Inside the head of a parade lion, a beam spreads the weight of the rear mane to the neck. Taking the neck's axis as datum, a 30 mm square stainless spine comes from the front and ends 59 mm behind it, centred 1,929 mm above the floor; the flat front face of a thin stainless arch that carries the mane lies 89 mm behind it, and at that height its two legs run from about 667 to 711 mm either side of the middle, with the skin just outside; a 30 mm square stainless mast stands on the beam's middle. Each end carries about 10 kg of mane, and a spectator may lean on one with 200 N; the lion is used indoors, and 12 beams are made a year.

Between the spine's end and the arch there is exactly 30 mm, so a 30 mm square tube touches both and can be welded to each without packing. Stainless 304 joins the other parts with the same filler and needs no paint inside the closed head.

I saw it square to 1,390 mm. Each end then reaches 695 mm out: it crosses 28 mm of the arch's leg and still stops short of the sloping skin, where a hard corner would show through the mirror.

The wall follows from the load. One end carries 98 N of mane and 200 N of spectator, 680 mm from the spine's side, or 203 N m. With a 2 mm wall the section modulus is about 1,865 mm³, so the stress is 109 MPa, against 210 for 304. A thicker wall would only add weight at the top of the lion.

The model, in CadQuery:

```python
"""Head beam, along x from its right end, with y to the rear and z up.

The origin is the middle of that end: 695 mm to the right of the neck's axis, 74 mm behind it and 1,929 mm above the floor.
"""

import cadquery as cq

SPAR = 30
SPAR_WALL = 2
HEAD_BEAM_L = 1390

size = SPAR
wall = SPAR_WALL
length = HEAD_BEAM_L

bore = (
    cq.Workplane("YZ")
    .rect(size - 2 * wall, size - 2 * wall)
    .extrude(length)
    .edges("|X")
    .fillet(0.5 * wall)
)
tube = (
    cq.Workplane("YZ")
    .rect(size, size)
    .extrude(length)
    .edges("|X")
    .fillet(1.5 * wall)
    .cut(bore)
)

result = tube
```
